Each end of a carriage needs a cover over its strip wipers, 2,000 a year in all. It keeps chips off and takes knocks from hands and tools, nothing more. Coolant splashes are normal.

Heights are from the axis's underside, outward from the table's end face. The table is 149 wide with its top at 70; tooling may overhang there. M3 threads for this part are at ±67.5 across, height 64.

Underneath lie fixed covers with their tops at 54 and a central ridge of radius 31.5 about height 32.5. None may be touched as the carriage moves. Wiper springs at ±45 across are 22 wide, rise to 67 at the table and slope down to 56 at 24 out; their felts are 27 wide. The strips beneath them are 28 wide and come out of the table lifted, with their tops at 56.6 at its end face and down to 53.5 at 18 out; they may not be touched either. At the end of travel there is room for 30 mm outward.

Nylon with 30% glass takes knocks and coolant, and a moulding gives the whole shape in one shot. The mould opens along the travel, so everything tapers by about 1° away from the open back, which lies on the table's end; the screw wells have 0.6°.

The lid is 28 long and 149 wide. Its roof starts at 69.5, below any overhanging tool plate, and falls to 68.5 at the nose. Over each strip it ramps down to 58, following the spring beneath.

The lower edge is 0.6 above the covers at the back, and the tunnel clears the ridge by the same. Both gaps widen toward the nose.

Inside, the lid is cored into pockets with a nose wall of 2 mm. The two over the springs are 31 wide at the back, which clears the strips by 1.5 a side, and the felts. The screw heads sit deep in two wells, so only 3 mm of plastic is clamped and short M3 screws do.

The model, in build123d:

```python
"""Carriage lid. Its open back, at y = 0, lies on the end of the table."""

import math
from build123d import *

COVER_Z = 54  # top of the covers
TABLE_Z = 70  # top of the carriage
SCREW_Z = 32.5
LANE_X = 45  # sealing strips and their wiper springs
SIDES = (1, -1)
CLEARANCE = {3: 3.4, 4: 4.5, 5: 5.5, 6: 6.6}
RIDGE_R = 31.5
LEDGE_Z = 50
STRIP_W = 28
TABLE_W = 149
TABLE_CHAMFER = 1.5
TABLE_X = TABLE_W / 2
RUN_GAP = 0.6  # between carriage and covers
WING_Z = COVER_Z + RUN_GAP
TUNNEL_R = RIDGE_R + RUN_GAP
END_SCREW_Z = 64
LID_L, LID_TOP, LID_NOSE_TOP, LID_LIP_Z, LID_BROW = 28, 69.5, 68.5, 58, 3
LID_RAMP_X, LID_RAMP_W, LID_SCREW_X = 46, 30, 67.5
WALL, DRAFT, MOULD_R, LID_GRIP, LID_RIB = 2, 1, 0.6, 3, 1.2
LID_LEAN = LID_L * math.tan(math.radians(DRAFT))
ALONG = (0, 1, 0)
UP_FROM = (Align.CENTER, Align.CENTER, Align.MIN)
DOWN_FROM = (Align.CENTER, Align.CENTER, Align.MAX)


def outline(corners):
    """A sketch through corners (x, y), or (x, y, radius) where the corner is rounded."""
    points = [c[:2] for c in corners]
    if sum(a[0] * b[1] - b[0] * a[1] for a, b in zip(points, points[1:] + points[:1])) < 0:
        points.reverse()
    with BuildSketch() as sketch:
        Polygon(*points, align=None)
        for radius in sorted({c[2] for c in corners if len(c) > 2}):
            places = [c[:2] for c in corners if c[2:] == (radius,)]
            fillet([v for v in sketch.vertices() if any(math.dist((v.X, v.Y), p) < 1e-6 for p in places)], radius)
    return sketch.sketch


def symmetric(right):
    """The outline that has these corners on the right and their mirror images on the left."""
    return outline(right + [(-c[0], *c[1:]) for c in reversed(right)])


def across(y):
    """The cross-section plane at y, facing the table (-y)."""
    return Plane.XZ.offset(-y)


def window(y, x0, x1, z0, z1):
    """An upright rectangle across the axis at y."""
    return across(y) * outline([(x0, z0), (x1, z0), (x1, z1), (x0, z1)])


def facing(point, normal):
    """A place on a face, with its z along the outward normal."""
    return Location(Plane(point, x_dir=(0, 1, 0) if normal[0] else (1, 0, 0), z_dir=normal))


def drilled(d, depth):
    """A hole into the face at each current location."""
    Cylinder(d / 2, depth, align=DOWN_FROM, mode=Mode.SUBTRACT)


def lid_outside():
    """The lid before it is cored out: drafted toward its nose, with a ramp over each strip, the tunnel and two screw wells."""
    def face(y, half, low, top):
        return across(y) * symmetric([(half, low), (half, top - TABLE_CHAMFER), (half - TABLE_CHAMFER, top)])

    with BuildPart() as part:
        loft([face(0, TABLE_X, WING_Z, LID_TOP), face(LID_L, TABLE_X - LID_LEAN, WING_Z + LID_LEAN, LID_NOSE_TOP)], ruled=True)
        with Locations(facing((0, 0, SCREW_Z), ALONG)):
            Cone(TUNNEL_R, TUNNEL_R + LID_LEAN, LID_L, align=UP_FROM, mode=Mode.SUBTRACT)
        for side in SIDES:
            x, half = side * LID_RAMP_X, LID_RAMP_W / 2
            loft([window(LID_BROW, x - half + LID_LEAN, x + half - LID_LEAN, LID_TOP, TABLE_Z), window(LID_L, x - half, x + half, LID_LIP_Z, TABLE_Z)], ruled=True, mode=Mode.SUBTRACT)
        with BuildSketch(across(LID_L)):
            with Locations(*[(s * LID_SCREW_X, END_SCREW_Z) for s in SIDES]):
                SlotOverall(9.5, 6.4)
        extrude(amount=LID_L - LID_GRIP, taper=DRAFT * 0.6, mode=Mode.SUBTRACT)
        with Locations(*[facing((s * LID_SCREW_X, LID_GRIP, END_SCREW_Z), ALONG) for s in SIDES]):
            drilled(CLEARANCE[3], LID_GRIP)
    return part.part


def lid_pocket(x, half, *roof):
    """A drafted pocket from the lid's back, open below, under a roof through the points (y, z)."""
    lean = LID_LEAN / LID_L
    with BuildPart() as part:
        loft([window(y, x - half + lean * y, x + half - lean * y, LEDGE_Z, z) for y, z in roof], ruled=True)
        corners = [e for e in part.edges() if e.center().Y > 0.1 and e.center().Z > LEDGE_Z + 1 and abs(e.center().Y - LID_BROW) > 0.1]
        fillet(corners, MOULD_R)
    return part.part


deep, lane = LID_L - WALL, STRIP_W / 2 + 1.5
with BuildPart() as part:
    add(lid_outside())
    add(lid_pocket(0, LANE_X - lane - LID_RIB, (0, LID_TOP - WALL), (deep, LID_NOSE_TOP - WALL)), mode=Mode.SUBTRACT)
    for side in SIDES:
        add(lid_pocket(side * LANE_X, lane, (0, LID_TOP - WALL), (LID_BROW, LID_TOP - WALL - 0.2), (deep, LID_LIP_Z - 1.3)), mode=Mode.SUBTRACT)
        add(lid_pocket(side * LID_SCREW_X, 5, (0, END_SCREW_Z - 5), (deep, END_SCREW_Z - 5 - LID_LEAN)), mode=Mode.SUBTRACT)

result = part.part
```
